- Gives the lid clamp of a steel instrument box a seat and a thread to pull on.
- Datum: outer face of the box's front wall, bracket centreline, and the clamp's seat as height zero.
- Clamp screw: M5, vertical, 21.3 mm from the wall and 10 mm left of centre, seen from the box. Its thread is here.
- Clamp foot: flat, 32 mm wide about the centreline, reaching 28.3 mm from the wall.
- Lid skirt: inner face 4.4 mm from the wall, lower edge 12.5 mm above the seat. It must pass freely.
- Load: the lid's lip lifts the clamp with 50 N, 7.5 to 11.6 mm from the wall. The clamp's heel then presses down with 99 N, 7 mm beyond the screw.
- Indoors, opened a few times a year. The wall is 1.5 mm weldable steel.
- Needed: 1,000 a year.

A seat square to a wall is one bend, so this is an angle of 2 mm S235, laser cut and bent to a 2 mm inside radius. It is spot welded to the wall, then powder coated.

The shelf reaches 28.8 mm, just past the clamp's heel, and is 35 mm wide to carry the whole 32 mm foot. The M5 thread is a clinch nut in a 6.4 mm hole, since 2 mm of sheet holds only two and a half turns. The worst section runs through that hole: 99 N x 7 mm over a 28.6 x 2 mm section is 36 MPa.

The wall leg turns upward and stands 14 mm above the seat. It is 2 mm thick, so it tucks behind the lid's skirt with 2.4 mm to spare. The shelf's outer corners are rounded to 6 mm.

The model, in FreeCAD:

```python
"""Clamp bracket."""

import math

import FreeCAD as App
import Part
from FreeCAD import Vector

CLINCH = {3: (4.2, 6.3, 1.5), 4: (5.4, 7.9, 2), 5: (6.4, 8.7, 2)}  # self-clinching nuts: hole, body, height
T, BEND_R = 1.5, 1.5
PLATE = 2  # clamp and brackets, bent to a radius of one thickness
BOX = 152.4
WALL = BOX / 2
CLAMP_X = -10
CLAMP_Y = 97.5
CLAMP_HEEL = 7
BRACKET_W, BRACKET_H, BRACKET_R = 35, 16, 6
BRACKET_OUT = CLAMP_Y + CLAMP_HEEL + 0.5 - WALL


def bent(x, top, out, t=T):
    """Section of the sheet, bent from the upright leg to the flat one."""
    inner = t * BEND_R / T
    outer = inner + t
    c = math.sqrt(0.5)

    def p(y, z):
        return Vector(x, y, z)

    edges = [
        Part.LineSegment(p(0, top), p(0, inner)),
        Part.Arc(p(0, inner), p(outer - outer * c, inner - outer * c), p(outer, -t)),
        Part.LineSegment(p(outer, -t), p(out, -t)),
        Part.LineSegment(p(out, -t), p(out, 0)),
        Part.LineSegment(p(out, 0), p(outer, 0)),
        Part.Arc(p(outer, 0), p(outer - inner * c, inner - inner * c), p(t, inner)),
        Part.LineSegment(p(t, inner), p(t, top)),
        Part.LineSegment(p(t, top), p(0, top)),
    ]
    return Part.Face(Part.Wire([e.toShape() for e in edges]))


section = bent(-BRACKET_W / 2, BRACKET_H - PLATE, BRACKET_OUT, t=PLATE)
bracket = section.extrude(Vector(BRACKET_W, 0, 0))
corners = [
    e for e in bracket.Edges
    if abs(e.CenterOfMass.y - BRACKET_OUT) < 1e-4
    and abs(abs(e.CenterOfMass.x) - BRACKET_W / 2) < 1e-4
]
bracket = bracket.makeFillet(BRACKET_R, corners)
hole = Part.makeCylinder(CLINCH[5][0] / 2, PLATE + 2, Vector(CLAMP_X, CLAMP_Y - WALL, -PLATE - 1))
bracket = bracket.cut(hole)

result = bracket
Part.show(result)
```
